The main power plug of a small aircraft hangs from the underside of its tail and is pulled down by hand to cut the power, with up to 100 N, then pushed up to connect. The plug's body is 32 x 15 mm in plan, with two corners cut on one short side. Its cap, against the plate, is 35 x 18 mm and 12 high, with the same cut corners. The long side runs fore and aft, with the cut corners aft. The plate offers two M3 threads 13.5 mm to either side of the plug's middle, and the leads go up through it. The holder must leave the lower part of the plug free for its other half. It sees dust, sun and daily use; 200 a year.

The plate above can take the push, so the holder only has to take the pull. It is a frame round the plug's cap with a ledge below, printed in ASA.

The pocket is 12 mm deep and 0.3 mm larger than the cap all round. Its cut corners follow the plug's, so the plug fits the holder only one way. The two screws would still let holder and plug go on turned by half a turn, which swaps plus and minus fore and aft: check that the cut corners point aft before the leads are soldered to the aircraft. The ledge is 3 mm thick and laps the cap by 1.2 mm on every side. The plug's body passes through it with 0.3 mm of play.

The walls are 2.4 mm thick, about 270 mm² in all, so 100 N pulls on them with some 0.4 MPa. The pull acts on the ledge, 2.1 mm inside the middle of the wall, and this bending adds up to 2 MPa (0.9 N/mm x 2.1 mm / 0.96 mm²). That load tries to part the printed layers, which in sound ASA prints bear over 10 MPa. The two M3 screws run through ears of the full 15 mm height and press the layers together. The holder is printed with its ledge on the bed, so the ledge needs no support.

CAD program (FreeCAD, mm):

```python
"""Plug holder. It traps the plug's cap between its ledge and the plate above, which take the pull and the push.
Drawn upside down: z = 0 lies against the plate and z points down; x points aft, to the cut corners."""

import math

import FreeCAD as App
import Part
from FreeCAD import Vector

PRINT_M3_CLEAR = 3.4
PRINT_PLAY = 0.3                        # a side, where a printed piece slips over another


def pair(x, *rows):
    return [(side * x, y) for y in rows for side in (-1, 1)]


MAIN_Y = 82
MAIN_W = 32
MAIN_T = 15
MAIN_CAP = 12
MAIN_CAP_STEP = 1.5
HOLDER_WALL, HOLDER_LEDGE, HOLDER_EAR = 2.4, 3, 4
HOLDER_HOLES = pair(13.5, MAIN_Y)
UP = Vector(0, 0, 1)


def keyed(width, thick, grow=0):
    """The outline of a supply plug: two corners are cut, so that it mates one way only."""
    w, t, cut = width / 2 + grow, thick / 2 + grow, thick / 4 + grow / 2
    radius = 0.6
    mid = radius * (1 - math.sqrt(0.5))
    sides = Part.makePolygon([
        Vector(radius - w, -t, 0),
        Vector(w - cut, -t, 0),
        Vector(w, cut - t, 0),
        Vector(w, t - cut, 0),
        Vector(w - cut, t, 0),
        Vector(radius - w, t, 0),
    ])
    return Part.Face(Part.Wire([
        Part.Arc(Vector(-w, radius - t, 0), Vector(mid - w, mid - t, 0), Vector(radius - w, -t, 0)).toShape(),
        *sides.Edges,
        Part.Arc(Vector(radius - w, t, 0), Vector(mid - w, t - mid, 0), Vector(-w, t - radius, 0)).toShape(),
        Part.makeLine(Vector(-w, t - radius, 0), Vector(-w, radius - t, 0)),
    ]))


def slot(reach, radius):
    """A slot along y, with its end centres at -reach and reach."""
    a, b = Vector(radius, -reach, 0), Vector(radius, reach, 0)
    c, d = Vector(-radius, reach, 0), Vector(-radius, -reach, 0)
    return Part.Face(Part.Wire([
        Part.makeLine(a, b),
        Part.Arc(b, Vector(0, reach + radius, 0), c).toShape(),
        Part.makeLine(c, d),
        Part.Arc(d, Vector(0, -reach - radius, 0), a).toShape(),
    ]))


height, (ear, _) = MAIN_CAP + HOLDER_LEDGE, HOLDER_HOLES[1]
holder = keyed(MAIN_W, MAIN_T, MAIN_CAP_STEP + PRINT_PLAY + HOLDER_WALL).extrude(UP * height)
holder = holder.fuse(slot(ear, HOLDER_EAR).extrude(UP * height)).removeSplitter()
holder = holder.cut(keyed(MAIN_W, MAIN_T, MAIN_CAP_STEP + PRINT_PLAY).extrude(UP * MAIN_CAP))
holder = holder.cut(keyed(MAIN_W, MAIN_T, PRINT_PLAY).extrude(UP * height))
for y in (-ear, ear):
    holder = holder.cut(Part.makeCylinder(PRINT_M3_CLEAR / 2, height, Vector(0, y, 0)))

result = holder.removeSplitter()
Part.show(result)
```
